The body of a three-fingered robot hand, from wrist joint to finger mounts. Its datum is the wrist's axis z, with z = 0 at the joint's split.
- Wrist: a metal collar 64 across up to z = 8.5, then a spigot of 60.4 up to z = 17, bonded in.
- Three finger units sit at z = 102, at (0, 33), (23, −28) and (−23, −28), each leaning 14 degrees toward its back. The first finger's back faces +y, the others' backs face away from it, turned 12 degrees outward. Each has a flange 42 across with four 2.2 mm tapping screws that reach 5.5 in.
- Behind each flange, 6.5 toward the finger's back, an 18 mm stem reaches 22 in, and a 16 mm motor 34 further.
- A round circuit board, 50 across, is screwed on from the wrist's side, its inner face at z = 38, with three screws at radius 21.
- Load: 1.5 kg held at z = 169, and 1.6 N m at each finger's root.
- Ten hands a year.

Three tilted seats on a hollow body that widens from a round wrist would need several milling set-ups or a complex mould. At ten a year I sinter it in PA12 and paint it.

The held load gives only 1.5 x 9.81 x 0.169 = 2.5 N m at the wrist, so a 2.8 mm wall does for the shell. Round the wrist socket only 1.7 mm is left, where that moment makes about 0.5 MPa, which is little for PA12. The finger screws need depth, so the body is solid above z = 88, about 14 mm under the middle of each seat. Each seat is a flat cut at the finger's own angle, with an 18.6 mm hole for the stem and four 1.8 mm pilots, 7.5 deep.

Inside, three ribs grow from the wall and end at z = 38. They seat the board and take its screws, and the motors hang free between them. The wrist socket has 0.1 mm of room for glue. Sintering holds a bore of this size only to about 0.3 mm, so one that comes out tight is sanded until the spigot slides in.

The part in build123d (millimetres):

```python
"""Palm."""

import math
from bisect import bisect
from itertools import accumulate
from build123d import *

ON = (Align.CENTER, Align.CENTER, Align.MIN)


def polar(radius, angle):
    return radius * math.cos(math.radians(angle)), radius * math.sin(math.radians(angle))


def circle_of(radius, count, start=0):
    return [polar(radius, start + k * 360 / count) for k in range(count)]


def outline(corners, plane=Plane.XY):
    """A sketch through corners (u, v) or (u, v, fillet radius)."""
    points, stops = [Vector(c[0], c[1]) for c in corners], []
    for k, (p, corner) in enumerate(zip(points, corners)):
        if len(corner) < 3 or not corner[2]:
            stops.append((p,))
            continue
        back, on = (points[k - 1] - p).normalized(), (points[(k + 1) % len(points)] - p).normalized()
        half = math.acos(back.dot(on)) / 2
        leg, crown = corner[2] / math.tan(half), corner[2] / math.sin(half) - corner[2]
        stops.append((p + back * leg, p + (back + on).normalized() * crown, p + on * leg))
    with BuildSketch(plane) as sketch:
        with BuildLine():
            for stop, following in zip(stops, stops[1:] + stops[:1]):
                if len(stop) == 3:
                    ThreePointArc(*stop)
                if (following[0] - stop[-1]).length > 1e-6:
                    Line(stop[-1], following[0])
        make_face()
    return sketch.sketch


def section(x, y0, y1, z0, z1, n, mid, slope, side):
    """The outline across X at x: y0 to y1 wide at height mid, z0 to z1 high. n: 2 an ellipse, 3 full, 6 nearly square; (above, below) if they differ. Both halves lean in from mid by slope, the draft."""
    y, half, edges = (y0 + y1) / 2, (y1 - y0) / 2, []
    for high, power in zip((z1 - mid, z0 - mid), n if isinstance(n, tuple) else (n, n)):
        if abs(high) < 1e-6:
            edges.append(Edge.make_line((x, y1, mid), (x, y0, mid)))
            continue
        lean = min(slope * abs(high), 0.6 * half)
        turns = [k * math.pi / 400 for k in range(401)]
        rise = [abs(math.sin(t)) ** (2 / power) if 0 < k < 400 else 0 for k, t in enumerate(turns)]
        fine = [Vector(x, y + (half - lean * r) * math.copysign(abs(math.cos(t)) ** (2 / power), math.cos(t)), mid + high * r) for t, r in zip(turns, rise)]
        run = [0, *accumulate((b - a).length for a, b in zip(fine, fine[1:]))]
        spots = [(bisect(run, s := run[-1] * k / 12) - 1, s) for k in range(1, 12)]
        points = [fine[0], *(fine[i] + (fine[i + 1] - fine[i]) * ((s - run[i]) / (run[i + 1] - run[i])) for i, s in spots), fine[-1]]
        ways = [Vector(0, -lean, way * high).normalized() * (run[-1] / 12) for way in (1, -1)]
        edges.append(Edge.make_spline(points, ways, parameters=list(range(13)), scale=False))
    return Wire([edges[side < 0], Edge.make_line((x, y0, mid), (x, y1, mid))] if side else edges)


def rounded(s, depth, how):
    """Rows that close the end s over depth: a "dome", a barrel about "y" or "z" (which narrows at its tip, for draft), or "flat" with an edge of that radius."""
    x, y0, y1, z0, z1, n, mid = s
    y, out = (y0 + y1) / 2, []
    for f in (0.12, 0.2, 0.3, 0.4, 0.5, 0.6, 0.7, 0.8, 0.87, 0.93, 0.97, 0.99, 1):
        fy, fz = {"dome": (f, f), "y": (1, f), "z": (f, 1 - (1 - f) ** 4 * 1.3), "flat": (1, 1)}[how]
        edge = abs(depth) * (1 - f) * (how == "flat")
        out.append((x + depth * (1 - math.sqrt(1 - f * f)), y + (y0 - y) * fy + edge, y + (y1 - y) * fy - edge, mid + (z0 - mid) * fz + edge, mid + (z1 - mid) * fz - edge, n, mid))
    return out


def even(rows):
    """Rows at even steps, on curves that pass through the given ones and never overshoot them: a loft through uneven sections bulges."""
    flat = [(*r[:5], *(r[5] if isinstance(r[5], tuple) else (r[5], r[5])), r[6]) for r in rows]
    steps = [math.hypot(b[0] - a[0], max(abs(v - u) for u, v in zip(a[1:5], b[1:5]))) for a, b in zip(flat, flat[1:])]
    rates = [[(v - u) / h for u, v in zip(a, b)] for a, b, h in zip(flat, flat[1:], steps)]
    slopes = [rates[0], *([2 * p * q / (p + q) if p * q > 0 else 0 for p, q in zip(a, b)] for a, b in zip(rates, rates[1:])), rates[-1]]
    out, count = [], min(max(round(sum(steps) / 15), 20), 40)
    for i in range(count):
        s, k = i * sum(steps) / (count - 1), 0
        while k < len(steps) - 1 and s > steps[k]:
            s, k = s - steps[k], k + 1
        t, h = s / steps[k], steps[k]
        r = [(1 + 2 * t) * (1 - t) ** 2 * a + t * (1 - t) ** 2 * h * p + t * t * (3 - 2 * t) * b + t * t * (t - 1) * h * q for a, b, p, q in zip(flat[k], flat[k + 1], slopes[k], slopes[k + 1])]
        out.append((*r[:5], (r[5], r[6]), r[7]))
    return out


def laid(rows, wall, start, end, past):
    rows = [(*r[:5], r[5] if len(r) > 5 else 2.5, r[6] if len(r) > 6 else (r[3] + r[4]) / 2) for r in rows]
    if wall:
        slope = lambda k, i: (rows[min(k + 1, len(rows) - 1)][i] - rows[max(k - 1, 0)][i]) / (rows[min(k + 1, len(rows) - 1)][0] - rows[max(k - 1, 0)][0])
        rows = [(r[0], *(r[i] + wall * math.hypot(1, slope(k, i)) * (1 if i % 2 else -1) for i in range(1, 5)), *r[5:]) for k, r in enumerate(rows)]
    for way, how in ((1, start), (-1, end)):
        first, rest = (rows[0], rows[1:]) if way > 0 else (rows[-1], rows[-2::-1])
        first = (first[0] + way * (wall if how else -past * bool(wall)), *first[1:])
        rows = ((rounded(first, way * max(how[0] - wall, 1), how[1]) if how else [first]) + rest)[::way]
    return even(rows)


def body(rows, wall=0.0, start=None, end=None, side=0, past=1.0, draft=1.5, at=Plane.XY):
    """A smooth solid along X through rows (x, y0, y1, z0, z1, n, mid); n and mid may be left off; mid = z0 (a flat bottom) is for solid bodies with square or dome ends only.
    start, end: (depth, "dome", "y", "z" or "flat") closes that end inside the first or last x, round or with an edge radius, and the next row lies further in than depth; None cuts it square and leaves it open.
    With wall: the room inside, which runs past an open end. side: 1 or -1 gives only what lies above or below mid; a room then reaches 1 past it, so that a half shell is the one less the other. at: where X, Y and Z lie."""
    rows = [(*r[:6], r[6] - side * bool(wall)) for r in laid(rows, wall, start, end, past)]
    near = [(rows[max(k - 1, 0)], rows[min(k + 1, len(rows) - 1)]) for k in range(len(rows))]
    steep = [min(math.hypot(1, max(abs(b[1] - a[1]), abs(b[2] - a[2])) / (b[0] - a[0])), 4) for a, b in near]
    return Solid.make_loft([at * section(*r, math.tan(math.radians(draft)) * s, side) for r, s in zip(rows, steep)])


class Actuator:
    """The sizes of one actuator, and those that follow from them."""

    split, shield, rear_shield, hub_flange, hub_pilot, cap_t, cap_boss = 0.25, 2, 3.5, 1.5, 4, 3.5, 6

    def __init__(self, name, **sizes):
        self.name = name
        vars(self).update(sizes)
        self.cup_end = self.cup_length - self.seat  # the flexspline's output face
        self.boss_t = 0.084 * self.pitch_d
        self.spline_back = -self.seat - self.spline_w
        self.sleeve_front = self.spline_back - self.shield
        self.stack_front = self.sleeve_front - 3.5
        self.stack_back = self.stack_front - STACK
        self.sleeve_back = self.sleeve_front - self.sleeve_length
        self.back = self.sleeve_back - self.rear_shield
        self.front_bearing, self.rear_bearing = self.spline_back - 1 - ROTOR_BEARING[2], self.back + 1 + ROTOR_SHIM[2] + END_PLAY
        self.board = self.back - SPACER[2]
        self.slip = self.board - DRIVE_BOARD[2]
        self.tube_end = self.slip - BRUSH_H - SLIP_DISC[1] - 0.1
        self.bearing_end = self.bearing_z + self.bearing[2]
        self.nose_end, self.ring_end = self.bearing_end + LOCKNUT_T + 0.1, self.bearing_end + LOCKNUT_T + 0.2
        self.pocket_d, self.pilot_d = self.spline_d + PILOT_PLAY / 2, self.spline_d - PILOT_PLAY / 2
        self.sleeve_bore = self.stator_d + 0.05
        self.rear_spigot = self.sleeve_bore - PILOT_PLAY
        self.inner_seat, self.outer_seat = self.bearing[0] + SEAT_GRIP, self.bearing[1] - SEAT_GRIP
        self.cap_spigot, self.hub_pilot_d = self.outer_seat - CLOSE_PLAY, self.boss_bore - CLOSE_PLAY
        self.cap_recess, self.nut_relief = self.bearing[1] - 3.2, self.nut_thread - 1.4 * LOCKNUT_PITCH
        self.hub_face = self.cup_end - self.boss_t - self.hub_flange


STACK = 8
ROTOR_BEARING = (8, 14, 4)
PILOT_PLAY, CLOSE_PLAY, SEAT_GRIP = 0.012, 0.004, 0.01  # H5/h5 on the motor's side, the output's pilots, and the output bearing's press
ROTOR_SHIM = (12, 13.9, 0.5)
END_PLAY = 0.05
LOCKNUT_T = 2.1
LOCKNUT_PITCH = 0.5
BRUSH_H = 2
SLIP_DISC = (16, 1.2)
DRIVE_BOARD = (10, 44, 1.6)
SPACER = (2.2, 4, 3.5)
SMALL = Actuator("Small", case_d=58, bead_d=61, bead=1, link_d=64, spigot_d=60.4, collar=8.5, ring_length=17, band=18, band_d=68, radial=2.5, radial_length=8, radial_z=4.75,
                 ratio=100, spline_d=40, spline_w=5, spline_pcd=35, spline_holes=6, spline_screw=2.5, spline_screw_length=30, pitch_d=27.94, cup_length=17.2, boss_d=17.5, boss_bore=7, boss_pcd=12.5, boss_screw=2, boss_screw_length=8,
                 seat=2.5, nose_d=40.5, nose_bore=29.5, bearing=(35, 44, 5), bearing_z=7.2, nut_thread=34, nut_d=40, cap_pcd=51, cap_screw=2.5, cap_screws=4, cap_screw_length=8,
                 stator_d=30, gap_d=19, rotor_bore=12, winding=2.4, sleeve_length=15.5, lead_r=11.5, rear_pilot=1.2, dowel=(2, 6), dowel_r=6.8)
LINK_WALL = 2.8
ALONG_Z = Plane(origin=(0, 0, 0), x_dir=(0, 0, 1), z_dir=(0, 1, 0))  # rows run up z; their y is x and their z is y


def socket(size):
    """The room for a connecting ring's spigot and its glue, with a lead-in."""
    r = size.spigot_d / 2 + 0.1
    with BuildPart() as room:
        revolve(outline([(0, 0), (r + 0.4, 0), (r + 0.4, size.collar), (r, size.collar + 0.4), (r, size.ring_length + 0.5), (r - 2, size.ring_length + 2.5), (0, size.ring_length + 2.5)], Plane.XZ), Axis.Z)
    return room.part


PALM_ROWS = [(SMALL.collar, -32, 32, -32, 32, (2, 2), 0), (20, -32, 32, -32, 32, (2, 2), 0), (38, -37, 37, -38, 37, (2, 2.3), -3), (60, -44, 44, -48, 47, (1.9, 2.8), -12),
             (84, -47, 47, -52, 54, (1.8, 3.2), -20), (108, -46, 46, -51, 55, (1.8, 3.2), -22)]
PALM_ROOM = 88
FINGER_SPLAY, FINGER_Z = 14, 102
FINGER_SEATS = [(0, 33, 0), (23, -28, -168), (-23, -28, 168)]  # x, y, and the way that the finger's back faces
FINGER_FRAMES = [Pos(x, y, FINGER_Z) * Rot(0, 0, turn) * Rot(-FINGER_SPLAY, 0, 0) for x, y, turn in FINGER_SEATS]
FLANGE_D = 42
FLANGE_SCREWS = [polar(16.5, a) for a in (30, 150, 210, 330)]
SCREW_Y = 6.5
STEM_D = 18
HAND_BOARD_Z = 38
HAND_BOARD_SCREWS = circle_of(21, 3, 30)

with BuildPart() as palm:
    add(body(PALM_ROWS, draft=0, at=ALONG_Z))
    with BuildPart(mode=Mode.SUBTRACT):
        add(body(PALM_ROWS, LINK_WALL, draft=0, at=ALONG_Z))
        split(bisect_by=Plane.XY.offset(PALM_ROOM), keep=Keep.BOTTOM)
    add(socket(SMALL), mode=Mode.SUBTRACT)
    with BuildPart():  # three ribs for the hand's board
        with Locations(*[Location((x, y, HAND_BOARD_Z), (0, 0, math.degrees(math.atan2(y, x)))) for x, y in HAND_BOARD_SCREWS]):
            with Locations((10, 0, 0)):
                Box(26, 6, 8, align=ON)
            Hole(0.9, 7)
        add(body(PALM_ROWS, LINK_WALL / 2, draft=0, at=ALONG_Z), mode=Mode.INTERSECT)
    for frame in FINGER_FRAMES:
        with Locations(frame):
            Cylinder(FLANGE_D / 2 + 12, 30, align=ON, mode=Mode.SUBTRACT)
            with Locations((0, SCREW_Y, 0)):
                Hole(STEM_D / 2 + 0.3, 20)
            with Locations(*FLANGE_SCREWS):
                Hole(0.9, 7.5)

result = palm.part
```
